The steering unit of a tug turns under a fixed plate and must stop at 90° each way. Three equal pegs do this: one stands on the turning plate and two hang from the fixed one.

Interfaces:
- The plates face each other 36 mm apart, and the peg centres lie 85 mm from the swivel axis.
- At each peg the plate has a countersunk hole for an M8 screw, entered from its far side. The plates are 6.35 and 7.94 mm thick.
- The turning peg wears a bought rubber sleeve, 22 mm long and 28 mm outside, that fits tight on 20 mm.
- Pegs must touch when their centres are 24 mm apart.

Load: with both tyres skidding, the unit turns with 94 N m.

Quantity: 600 a year.

Contact at 24 mm with a 28 mm sleeve means a bare peg of 20 mm, the same size that the sleeve needs. One plain turned peg therefore serves all three places. S235 bar is enough, zinc plated.

The length is 24 mm. Pegs from both sides then overlap by 12 mm, and each tip stays 12 mm from the opposite plate.

At 85 mm radius, 94 N m gives about 1,100 N. It acts some 19 mm from the fixed plate, so it tips the peg with 21 N m. Over the 10 mm from centre to rim, the screw feels about 2.1 kN, far below an M8 screw's preload.

The M8 thread is 16 mm deep, which takes a 20 mm countersunk screw through either plate. A 1 mm chamfer at the free end leads the sleeve on. A 0.3 mm one breaks the edge at the seat.

CAD program (build123d, mm):

```python
"""Stop peg."""

import math
from build123d import *

PITCH = {3: 0.5, 4: 0.7, 5: 0.8, 6: 1, 8: 1.25, 10: 1.5, 25: 1.5}
PEG_D = 20
PEG_L = 24
PEG_TAP = 16
LOW = (Align.CENTER, Align.CENTER, Align.MIN)
CUT = Mode.SUBTRACT
CENTRE = [(0, 0)]


def tan(angle):
    return math.tan(math.radians(angle))


def boss(d, low, high, spots=CENTRE, plane=Plane.XY, mode=Mode.ADD):
    """Cylinders on a plane's spots, from low to high above it."""
    with Locations(*[plane.location * Pos(u, v, low) for u, v in spots]):
        Cylinder(d / 2, high - low, align=LOW, mode=mode)


def holes(d, low, high, spots=CENTRE, plane=Plane.XY):
    boss(d, low, high, spots, plane, CUT)


def tapped(d, depth, spots, plane):
    """Blind threaded holes in a face: the thread to its depth, then the tap drill and its point."""
    core, end = (d - PITCH[d]) / 2, depth + 2 * PITCH[d]
    holes(d, -depth, 0, spots, plane)
    holes(2 * core, -end, 0, spots, plane)
    with Locations(*[plane.location * Pos(u, v, -end) * Rot(180, 0, 0) for u, v in spots]):
        Cone(core, 0, core / tan(59), align=LOW, mode=CUT)


def outline(points, plane=Plane.XY, radius=0):
    with BuildSketch(plane) as sketch:
        Polygon(*points, align=None)
        if radius:
            fillet(sketch.vertices(), radius)
    return sketch.sketch


def turned(points):
    """A piece of revolution about z, from its (radius, z) section."""
    with BuildPart() as piece:
        revolve(outline(points, Plane.XZ), Axis.Z)
    return piece.part


def under(x, y, z):
    """A place whose z points down."""
    return Location((x, y, z), (180, 0, 0))


PEG_SECTION = [(PEG_D / 2 - 0.3, 0), (PEG_D / 2, 0.3), (PEG_D / 2, PEG_L - 1), (PEG_D / 2 - 1, PEG_L)]

with BuildPart() as peg:
    add(turned([(0, 0), *PEG_SECTION, (0, PEG_L)]))
    tapped(8, PEG_TAP, CENTRE, Plane(under(0, 0, 0)))

result = peg.part
```
